Four charge lights of a battery must show as even bars in its front, which is 1.6 mm thick, and the openings must be closed against dust. The openings are 2.6 x 9 mm with 1 mm corners, in a row at 0, 9.5, 19 and 28.5 mm from the first; the LEDs sit on a board 6.4 mm behind the front's inner face, and a button mechanism begins 41 mm from the first opening. The battery is handled daily and carried outdoors, and 18,000 of these are needed a year.

Four separate windows would mean four small parts to place and glue, so I join them on one plate. Polycarbonate carries the light and takes knocks, and the piece leaves a plain two-part mould. It must be a milky, light-scattering grade, as a clear one would show each LED as a bright dot. Each bar also needs two LEDs, 6 mm apart along it: a single one behind its middle would give its ends only about a third of the light.

Each bar is 2.4 x 8.8 mm, 0.1 mm clear of its opening all round, and 1.6 mm high, so it ends flush with the battery's front. The plate behind is 34.5 x 12 mm and 1.5 mm thick. It reaches at least 1.5 mm past every opening, which gives a continuous land for the bond and closes the gaps to dust. It ends 31.5 mm from the first opening, well short of the button, and leaves 4.9 mm to the board for the LEDs.

CAD program (build123d, mm):

```python
"""Light guide. x = 0 is the inner face of the battery's front, and +x points out of the battery; the first opening is at y = -21, the others follow toward +y."""

import math
from build123d import *

HEAD_WALL = 1.6
LIGHTS = (-21, -11.5, -2, 7.5)
LIGHT_SIZE = (2.6, 9)
ALONG = Plane.YZ  # sketch in y and z, normal +x


def outline(corners, inset=0):
    """A sketch through corners (x, y) or (x, y, radius), drawn smaller all round by inset."""
    if sum(a[0] * b[1] - a[1] * b[0] for a, b in zip(corners, [*corners[1:], corners[0]])) < 0:
        corners = corners[::-1]
    bends = []
    for k, corner in enumerate(corners):
        before, here, after = (Vector(*p[:2]) for p in (corners[k - 1], corner, corners[(k + 1) % len(corners)]))
        back, on = (before - here).normalized(), (after - here).normalized()
        half, middle, convex = math.radians(back.get_angle(on)) / 2, (back + on).normalized(), math.copysign(1, on.cross(back).Z)
        here += middle * (convex * inset / math.sin(half))
        r = max(corner[2] - convex * inset, 0.5) if len(corner) > 2 and corner[2] else 0
        bends.append((here + back * (r / math.tan(half)), here + middle * (r / math.sin(half) - r), here + on * (r / math.tan(half))))
    edges = []
    for (start, middle, end), following in zip(bends, [*bends[1:], bends[0]]):
        if (end - start).length > 1e-6:
            edges.append(Edge.make_three_point_arc(start, middle, end))
        if (following[0] - end).length > 1e-6:
            edges.append(Edge.make_line(end, following[0]))
    return Face(Wire(edges))


def rect(x0, x1, y0, y1, r=0):
    return outline([(x0, y0, r), (x1, y0, r), (x1, y1, r), (x0, y1, r)])


def oblong(w, h, r=0, at=(0, 0)):
    return rect(at[0] - w / 2, at[0] + w / 2, at[1] - h / 2, at[1] + h / 2, r)


def prism(sketch, start, end, draft=0, on=Plane.XY):
    """The sketch drawn out along the plane's normal; with draft it narrows from start to end."""
    way = Vector(0, 0, abs(end - start))
    solid = Solid.extrude_taper(sketch, way, draft) if draft else Solid.extrude(sketch, way)
    return (Plane(on) if isinstance(on, Location) else on).offset(start).location * (solid.mirror(Plane.XY) if end < start else solid)


def pad(sketches, start, end, draft=0, on=Plane.XY, both=False, mode=Mode.ADD):
    """Extrude feature; both repeats it on the other side of the plane."""
    sketches = sketches if isinstance(sketches, list) else [sketches]
    add([prism(sketch, side * start, side * end, draft, on) for sketch in sketches for side in ((1, -1) if both else (1,))], mode=mode)


LIGHT_WINDOWS = [(y, 0) for y in LIGHTS]

with BuildPart() as guide:
    pad(rect(LIGHTS[0] - 3, LIGHTS[-1] + 3, -6, 6, 1), 0, -1.5, on=ALONG)
    pad([oblong(LIGHT_SIZE[0] - 0.2, LIGHT_SIZE[1] - 0.2, 0.9, at) for at in LIGHT_WINDOWS], 0, HEAD_WALL, on=ALONG)

result = guide.part
```
